- Job: the frame of a palm-sized quadcopter. It carries everything else. 500 a year.
- Datum: centre of the craft, with arms on two crossed axes.
- Motors: axes 45 mm out. Each has four M2 screws on a 9 mm circle, at 45 degrees to the arm, and a 3.25 mm clip that reaches below the mounting face.
- Guard posts: 2 mm thick, on edge under each arm. Hook necks lie at 36.3 to 39.3 and 49.0 to 52.8 mm. Their 2 mm lips point outward and leave 2.1 mm for the plate. Posts enter from below, 2.1 mm inboard, then slide out.
- Electronics stack: four M3 screws, 14.1 mm out on the arms.
- Speed controllers: 17 x 11 mm, bare, taped on each arm at 17.5 to 34.5 mm.
- Battery: 18 mm wide, underneath, along a diagonal between arms; held by a rubber ring of 1.5 mm cord.
- Loads: 1.2 N lift per motor; a 30 N inward knock, 16.8 mm above the plate's top.
- Weight matters. The shop can't cut carbon fibre.

The posts' hooks set the thickness at 2 mm. Phenolic laminate is light and insulates under bare boards; aluminium would weigh twice as much. One milling set-up drills, slots and cuts out the plate.

The arms are 11 mm wide, as wide as the speed controllers, and grow to 12 mm under the motors. The post slots are 2.1 mm wide, with 1.1 mm drilled corners, since a cutter can't leave them square. They extend inboard so the hooks can enter before sliding. The outer slot opens into the motor's 4 mm clip hole.

Two notched tabs on the other diagonal, 34 mm over their ends, hold the battery ring. Two 10 x 4 mm windows save a little weight.

Lift is trivial, but the knock isn't. If one arm takes it all, 30 N x 17.8 mm on the 8.5 mm left beside the inner slot gives 94 MPa. That is near the laminate's limit and needs a test.

CAD program (CadQuery, mm):

```python
"""X plate."""

import math
import cadquery as cq

ARM = 45                      # centre to rotor axis
HEADING = 225                 # forward, between two arms
SHEET = 2
ARM_W, PAD_W, ARM_END, CENTRE_W = 11, 12, 56.5, 27.4
PAD_FROM, PAD_TO, ROOT_R, BLEND_R = 37, 42, 8, 20
HOOK_W, HOOK_END, HOOK_R = 4.6, 17, 1.2                   # hooks for the battery strap
NOTCH_D, NOTCH_X, NOTCH_Y = 2, 2.8, 14.3
STACK, STACK_HOLE = 20, 3.2                               # 20 x 20 M3 micro stack
FOOT_PCD, FOOT_HOLE, CLIP_HOLE = 9, 2.2, 4                # 11xx motor foot, 4 x M2 on a 9 mm circle
WINDOW_X, WINDOW_L, WINDOW_W = 8.5, 10, 4                 # lightening slots under the stack
SLOT_W, RELIEF_D, RELIEF_IN = SHEET + 0.1, 1.1, 0.35      # slots for 2 mm sheet, with drilled corners
STOP_X, STOP_PLAY = 3.9, 0.1  # the flat on the motor base, from the rotor axis
HEEL_X = ARM + STOP_X + STOP_PLAY
TABS = [(36.3, 39.3, 2.2), (HEEL_X, 52.8, 1.7)]
TAB_LIP = 2
TAB_PLAY = 0.1
STACK_R = STACK / math.sqrt(2)


def turned(x, y, angle):
    a = math.radians(angle)
    return x * math.cos(a) - y * math.sin(a), x * math.sin(a) + y * math.cos(a)


def outline(corners):
    """A face through the corners (x, y, radius)."""
    points = [c[:2] for c in corners]
    sketch = cq.Sketch().polygon(points + points[:1])
    for x, y, radius in corners:
        sketch = sketch.reset().vertices(cq.selectors.NearestToPointSelector((x, y, 0))).fillet(radius)
    return sketch.reset()


def cross(half_arm):
    """The corners of four like arms, from those on one side of the arm along +x."""
    arm = [(x, -y, r) for x, y, r in half_arm] + half_arm[::-1]
    return [(*turned(x, y, a), r) for a in range(0, 360, 90) for x, y, r in arm]


def slot_reliefs(x0, x1):
    return [(x, side * (SLOT_W / 2 - RELIEF_IN)) for x in (x0 + RELIEF_IN, x1 - RELIEF_IN) for side in (1, -1)]


def relieved_slots(body, spans):
    """Cut slots for the posts on all four arms, with drilled corners."""
    for x0, x1 in spans:
        slot = cq.Workplane("XY").pushPoints([((x0 + x1) / 2, 0)]).rect(x1 - x0, SLOT_W).extrude(SHEET)
        reliefs = cq.Workplane("XY").pushPoints(slot_reliefs(x0, x1)).circle(RELIEF_D / 2).extrude(SHEET)
        slot = slot.union(reliefs)
        for angle in range(0, 360, 90):
            body = body.cut(slot.rotate((0, 0, 0), (0, 0, 1), angle))
    return body


TAB_SLOTS = [(TABS[0][0] - TAB_LIP - 2 * TAB_PLAY, TABS[0][1]), (ARM, TABS[1][1])]   # the outer slot opens into the clip's hole


def plate_outline():
    root = CENTRE_W / math.sqrt(2) - ARM_W / 2
    corners = cross([(root, ARM_W / 2, ROOT_R), (PAD_FROM, ARM_W / 2, BLEND_R), (PAD_TO, PAD_W / 2, BLEND_R), (ARM_END, PAD_W / 2, PAD_W / 2 - 0.2)])
    body = cq.Workplane("XY").placeSketch(outline(corners)).extrude(SHEET)
    hooks = (
        cq.Workplane("XY")
        .rect(HOOK_W, 2 * HOOK_END)
        .extrude(SHEET)
        .edges("|Z")
        .fillet(HOOK_R)
        .rotate((0, 0, 0), (0, 0, 1), HEADING)
    )
    notches = (
        cq.Workplane("XY")
        .rarray(2 * NOTCH_X, 2 * NOTCH_Y, 2, 2)
        .circle(NOTCH_D / 2)
        .extrude(SHEET)
        .rotate((0, 0, 0), (0, 0, 1), HEADING)
    )
    return body.union(hooks).cut(notches)


def plate_windows():
    return (
        cq.Workplane("XY")
        .pushPoints([(WINDOW_X, 0), (-WINDOW_X, 0)])
        .slot2D(WINDOW_L, WINDOW_W, 90)
        .extrude(SHEET)
        .rotate((0, 0, 0), (0, 0, 1), HEADING)
    )


plate = relieved_slots(plate_outline().cut(plate_windows()), TAB_SLOTS)

feet = [turned(FOOT_PCD / 2, 0, a) for a in range(45, 405, 90)]
top = cq.Workplane("XY", origin=(0, 0, SHEET))
plate = plate.copyWorkplane(top).polarArray(STACK_R, 0, 360, 4).hole(STACK_HOLE)
plate = plate.copyWorkplane(top).polarArray(ARM, 0, 360, 4).hole(CLIP_HOLE)
plate = (
    plate.copyWorkplane(top)
    .pushPoints([turned(ARM + x, y, a) for a in range(0, 360, 90) for x, y in feet])
    .hole(FOOT_HOLE)
)

result = plate
```
